A window cleaning robot needs a bright frame round its gloss top panel, 50,000 a year, to finish the panel's edge and to hide from above the exhaust slots in the neck below. Take the top of the panel's crown as origin, with radii of 420 mm along x and 180 mm across: the panel is 2 mm thick, an oblong with round ends from x = -94 to 86.5 mm and 36.3 mm to each side, and screws inside the robot pull it down. The neck's top follows the same crown 3.6 mm deeper, on a wall whose outside runs from x = -93 to 91 mm and 35.5 mm to each side; the frame meets damp air, detergent and fingers, but only handling loads.

The panel is already pulled down, so it can hold the frame as well. A ledge reaches 2.6 mm under the panel's edge and fills the 1.6 mm between its underside and the neck. No screw or clip is needed.

The opening stands 0.15 to 0.25 mm outside the panel's outline, and the inner lip ends flush with the panel. From there a bevel falls to an outer edge 1.3 mm high. The outline is 195 x 80 mm. It overhangs the neck by nearly 5 mm at the sides and nearly 7 mm at the button end, which hides the slots from above. The bevel is also much wider at that end, which gives the robot a visible front.

I mould it in ABS because ABS takes chrome plating well, and the plating gives the bright, washable face. The frame follows the crown, so the mould parts along an arch.

The part in FreeCAD (millimetres):

```python
"""Rim. The bright frame: a bevel that widens at the button end, and a ledge for the panel.

Here z = 0 is the glass, 86.5 mm under the top of the panel's crown; the button end lies toward +x.
"""

import math
import FreeCAD as App
import Part
from FreeCAD import Vector

WALL = 2
CROWN_Z, CROWN_RX, CROWN_RY = 86.5, 420, 180  # top of the panel, and its radii along and across
PANEL = (-94, 86.5, 36.3)
RIM = (-97.5, 97.5, 40)
RIM_NOSE = 45  # length of the rim's end curve at the button
RIM_DEEP, RIM_LEDGE = 3.6, 2.6


def loop(points):
    curve = Part.BSplineCurve()
    curve.interpolate(Points=points, PeriodicFlag=True, Parameters=[float(k) for k in range(len(points) + 1)])
    return curve


def crown_z(x, y, depth=0.0):
    """Height of the panel's top, or of the face that lies depth under it."""
    return CROWN_Z - CROWN_RX + math.sqrt((CROWN_RX - CROWN_RY + math.sqrt((CROWN_RY - depth) ** 2 - y * y)) ** 2 - x * x)


def on_crown(outline, inset, depth, nose=None):
    """A closed curve round an oblong outline, depth under the panel's top; nose: the length of its front curve."""
    x0, x1, half = outline[0] + inset, outline[1] - inset, outline[2] - inset
    nose = nose - inset if nose else half
    arc = [math.pi * k / 12 for k in range(13)]
    side = [x1 - nose + (x0 + half - x1 + nose) * k / 11 for k in range(1, 11)]
    front = [(x1 - nose + nose * math.sin(a), -half * math.cos(a)) for a in arc]
    back = [(x0 + half - half * math.sin(a), half * math.cos(a)) for a in arc]
    plan = front + [(x, half) for x in side] + back + [(x, -half) for x in side[::-1]]
    return loop([Vector(x, y, crown_z(x, y, depth)) for x, y in plan])


section = [on_crown(RIM, 0, RIM_DEEP, RIM_NOSE), on_crown(RIM, 0.15, RIM_DEEP - 1.3, RIM_NOSE), on_crown(RIM, 0.9, RIM_DEEP - 2.1, RIM_NOSE),
           on_crown(PANEL, -0.8, 0), on_crown(PANEL, -0.25, 0), on_crown(PANEL, -0.15, WALL), on_crown(PANEL, RIM_LEDGE, WALL), on_crown(PANEL, RIM_LEDGE + 0.1, RIM_DEEP)]
skin = Part.makeCompound([a.makeRuledSurface(b).toShape() for a, b in zip(section, section[1:] + section[:1])])
skin.sewShape()
rim = Part.Solid(skin.Shells[0])

result = rim
Part.show(result)
```
